- Purpose: slides 36 glass vials round over a fixed floor, and carries that floor's rollers.
- Datum: turntable axis; z = 0 is the floor's top face. This part's underside is at z 1.5.
- Vials: 21.8 across, foot corner rounded 1 mm, 20 g each, on radius 187 every 9° from -22.5° clockwise.
- Open toward 0° from x 160 outward, 84 wide, for a needle.
- Three posts with 8 mm spigots, 2.7 mm engagement: radius 90 at 0°, 92 at 120° and 240°.
- Six M3 roller standoffs on radius 114, from 30° every 60°. They carry 1.6 kg in all.
- M3 spacers to a ring above: radius 200 at ±27, ±72, ±117, ±162°; radius 151.5 at 90, 180, 270°; radius 84 at 90, 210, 330°.
- A lock's 11 mm spigot at (151.5, 0).
- Outer diameter at most 450; a hand must reach through the middle to a 79 mm handle below.
- Turns at up to 20°/s; 250 needed yearly.

A flat ring with many holes suits laser cutting. I use 3 mm 5052-H32 aluminium, because the rack is carried by hand and should be light.

At 1.5 mm above the floor, the ring pushes each vial above its 1 mm foot radius, on the straight wall. The 22.6 mm holes give 0.8 mm of play for loading. With 29.3 mm between vial centres, 6.7 mm of metal remains between holes. The outside is 416 mm across, which leaves 9.7 mm beyond the holes.

The post holes are reamed to 8.05 mm, since they centre the ring. With one post 2 mm further in, the ring fits only one way round. The rim and outer spacers' screws are countersunk from below, so none of them reaches down to the floor ring. The roller holes take pressed-in standoffs.

Six curved slots, 34 mm wide, take out about 0.17 kg and leave spokes where the rollers sit.

The part in CadQuery (millimetres):

```python
"""Middle ring. Guides the vials' feet and slides them over the lower ring, their floor. Here z = 0 is this ring's underside, 1.5 mm above the floor's top face."""

from math import cos, radians, sin
import cadquery as cq


def polar(radius, angle):
    return (radius * cos(radians(angle)), radius * sin(radians(angle)))


def ring_of(radius, count, first=0):
    return [polar(radius, first + k * 360 / count) for k in range(count)]


def mirrored(*places):
    """Each place on the near side and on the far side."""
    return [(x, side * y) for side in (-1, 1) for x, y in places]


CLEAR = {3: 3.4, 4: 4.5, 5: 5.5}
CLINCH_HOLE = {3: 4.2, 4: 5.4}
PILOT_PLAY = 0.05
POST_R = 92
POST_SPIGOT = 8
POST_KEYING = 2
POSTS = [polar(POST_R - POST_KEYING, 0), *ring_of(POST_R, 3)[1:]]
RACK_R, RACK_OPENING, RACK_GAP, RACK_GAP_X, RACK_GAP_R = 208, 71, 84, 160, 6
MIDDLE_RING_T = 3
VIAL_R, VIAL_COUNT, VIAL_STEP, FIRST_VIAL = 187, 36, 9, -22.5
VIALS = [polar(VIAL_R, FIRST_VIAL - k * VIAL_STEP) for k in range(VIAL_COUNT)]
VIAL_HOLE = 22.6
RIM_STANDOFFS = mirrored(*(polar(200, a) for a in (27, 72, 117, 162)))
INNER_STANDOFFS = ring_of(84, 3, 90)
LOCK_AT, *OUTER_STANDOFFS = ring_of(151.5, 4)  # The lock and three of the outer spacers
ROLLER_R = 114
ROLLERS = ring_of(ROLLER_R, 6, 30)
LOCK_SPIGOT = 11
LOCK_PLAY = 0.2


def rack_gap(thickness):
    """The gap that lets the needle through."""
    return (
        cq.Workplane("XY", origin=(RACK_GAP_X, 0, 0))
        .box(RACK_R, RACK_GAP, thickness, centered=(False, True, False))
        .edges("|Z")
        .fillet(RACK_GAP_R)
    )


def rack_ring(inner_r, thickness):
    """The outline that the three rings share."""
    return (
        cq.Workplane("XY")
        .circle(RACK_R)
        .circle(inner_r)
        .extrude(thickness)
        .cut(rack_gap(thickness))
        .edges("|Z")
        .edges(">X")
        .fillet(3)
    )


def arc_slot(radius, half_angle, width, thickness):
    """A slot with round ends, bent about the ring's axis."""
    inner, outer = radius - width / 2, radius + width / 2
    return (
        cq.Workplane("XY")
        .moveTo(*polar(inner, -half_angle))
        .threePointArc(polar(inner, 0), polar(inner, half_angle))
        .tangentArcPoint(polar(outer, half_angle), relative=False)
        .threePointArc(polar(outer, 0), polar(outer, -half_angle))
        .tangentArcPoint(polar(inner, -half_angle), relative=False)
        .close()
        .extrude(thickness)
    )


ring = (
    rack_ring(RACK_OPENING, MIDDLE_RING_T)
    .faces(">Z")
    .workplane(origin=(0, 0, 0))
    .pushPoints(VIALS)
    .hole(VIAL_HOLE)
    .pushPoints(INNER_STANDOFFS)
    .hole(CLEAR[3])
    .pushPoints(ROLLERS)
    .hole(CLINCH_HOLE[3])
    .pushPoints(POSTS)
    .hole(POST_SPIGOT + PILOT_PLAY)
    .pushPoints([LOCK_AT])
    .hole(LOCK_SPIGOT + LOCK_PLAY)
)

# Clearance holes for ISO 10642 screws, sunk into the underside
ring = (
    ring.faces("<Z")
    .workplane(origin=(0, 0, 0))
    .pushPoints(RIM_STANDOFFS + OUTER_STANDOFFS)
    .cskHole(CLEAR[3], 2.24 * 3 + 0.1, 90)
)

slot = arc_slot(126, 17, 34, MIDDLE_RING_T)
for k in range(6):
    ring = ring.cut(slot.rotate((0, 0, 0), (0, 0, 1), 60 * k))

result = ring
```
